The trolley of a pool robot needs a place to hang 30 m of coiled cable.

- Cable: Ø12, 40 N in all; the coil takes up about 120 mm from front to back and must not slip off forward.
- Staff lay it on and lift it off by hand, wet, every day.
- The part is mounted on a flat pad on the trolley's handle, 200 wide and 54 high. The pad leans forward by 7°.
- Four M5 holes in the pad: 100 apart across; the rows are 13 and 32 above the pad's lower edge.
- Bolt heads and nuts must be reachable from behind and below.
- Pool water.

5,000 trolleys a year, one on each.

The coil's middle hangs about 75 mm in front of the pad, so it bends the joint with 40 N × 0.075 m = 3 N m. The hanger's rear drops to a foot at the pad's lower edge. Measured from there, each upper bolt pulls with about 40 N.

PP is tough and doesn't mind pool water. The hanger is injection moulded as a hollow saddle with 3 mm walls, open below, which leaves the nuts within reach. Side pins in the mould form the four bolt holes.

The saddle is about 245 mm wide, with corners of about 20 mm radius in plan, and its outer upper edges are rounded by 4 mm, so the cable isn't kinked over a sharp edge. It reaches about 175 mm forward of the pad. A lip at the front stands 28 mm above the deck, more than two cables high, and keeps the coil on.

An opening of about 151 × 89 mm through the deck saves material and lets water drip off. Its edge is a second skirt, which stiffens the deck. As drawn, the opening's upper edge is sharp, though cable and wet hands rub over it: it must be rounded by 1 mm before the mould is made.

The part in CadQuery (millimetres):

```python
"""Cable hanger, drawn where it sits on the trolley: z = 0 is the floor, x = 0 the middle, and -y is forward.

PAD_V and the heights in HANGER_SCREWS are measured across and along the handle's post, which leans forward from y = 244 on the floor. Along it, the pad's lower edge lies at 848.
"""

import math
import cadquery as cq

WALL = 3
POST_Y = 244
POST_LEAN = 7
PAD_V, HANGER_SCREWS = 2, [(x, z) for x in (-50, 50) for z in (861, 880)]
HANGER_X, HANGER_FRONT, HANGER_Z, HANGER_LIP = 122, -36, (868, 893), 921


def prism(x, y0, y1, r, start, end, draft):
    """A rounded rectangle, x to either side of the middle, drawn from start to end, narrowing by the draft."""
    return (
        cq.Workplane("XY", origin=(0, (y0 + y1) / 2, start))
        .sketch()
        .rect(2 * x, y1 - y0)
        .vertices()
        .fillet(r)
        .finalize()
        .extrude(end - start, taper=draft)
    )


POST = cq.Location((0, POST_Y, 0), (1, 0, 0), POST_LEAN)


def level_holes(places, y, length):
    """Clearance holes for bolts that lean with the post; their cores draw level."""
    holes = cq.Workplane("XY")
    for x, z in places:
        px, py, pz = (POST * cq.Location((x, y, z))).toTuple()[0]
        holes = holes.add(
            cq.Workplane("XZ", origin=(px, py + length, pz)).circle(5.9 / 2).extrude(length + 5)
        )
    return holes.combine()


def under_hanger():
    """Below the skirt, which is notched in front and drops to a foot at the rear."""
    low = HANGER_Z[0]
    skirt = (
        cq.Workplane("YZ", origin=(-200, 0, 0))
        .polyline([(-80, 800), (-80, low), (70, low), (125, low - 26), (200, low - 26), (200, 800)])
        .close()
        .extrude(400)
    )
    notch = (
        cq.Workplane("XZ", origin=(0, HANGER_FRONT + 14, 0))
        .polyline([(76, low - 5), (70, low + 12), (-70, low + 12), (-76, low - 5)])
        .close()
        .extrude(HANGER_FRONT + 14 + 80)
        .edges("|Y and >Z")
        .fillet(4)
    )
    return skirt.union(notch)


def saddle(wall):
    """Behind the lip, where the cable lies, moved out by wall."""
    lip, top = HANGER_LIP - wall, HANGER_Z[1] - wall
    shift = wall * math.tan(math.atan2(lip - top, 16) / 2)
    y0, y1 = HANGER_FRONT + 34 - shift, HANGER_FRONT + 50 - shift
    return (
        cq.Workplane("YZ", origin=(-150, 0, 0))
        .polyline([(-80, lip), (y0, lip), (y1, top), (260, top), (260, 1000), (-80, 1000)])
        .close()
        .extrude(300)
        .edges(cq.selectors.NearestToPointSelector((0, y0, lip)))
        .fillet(12 - wall)
        .edges(cq.selectors.NearestToPointSelector((0, y1, top)))
        .fillet(8 + wall)
    )


def hanger_skin(wall=0):
    low, top = HANGER_Z

    def on_rim(e):
        box, center = e.BoundingBox(), e.Center()
        return (
            box.zmin > top - wall - 0.1
            and box.ymin < 150
            and (abs(center.x) > 1 or center.y < HANGER_FRONT + 12)
        )

    behind = (
        cq.Workplane("XY")
        .box(400, 200, 250, centered=(True, False, False))
        .translate((0, PAD_V - wall, 750))
        .val()
        .moved(POST)
    )
    return (
        prism(HANGER_X + 3 - wall, HANGER_FRONT - 3 + wall, 230 - wall, 24 - wall, low - 30 - wall, HANGER_LIP + 9, 5)
        .cut(saddle(wall))
        .edges()
        .filter(on_rim)
        .fillet(4 - wall)
        .cut(prism(72 + wall, 26 - wall, 108 + wall, 12 + wall, low - 40, top + 5, -3))
        .cut(cq.Workplane(obj=behind))
    )


hanger = (
    hanger_skin()
    .cut(hanger_skin(WALL))
    .cut(under_hanger())
    .cut(level_holes(HANGER_SCREWS, PAD_V - WALL / 2, 5))
)

result = hanger
```
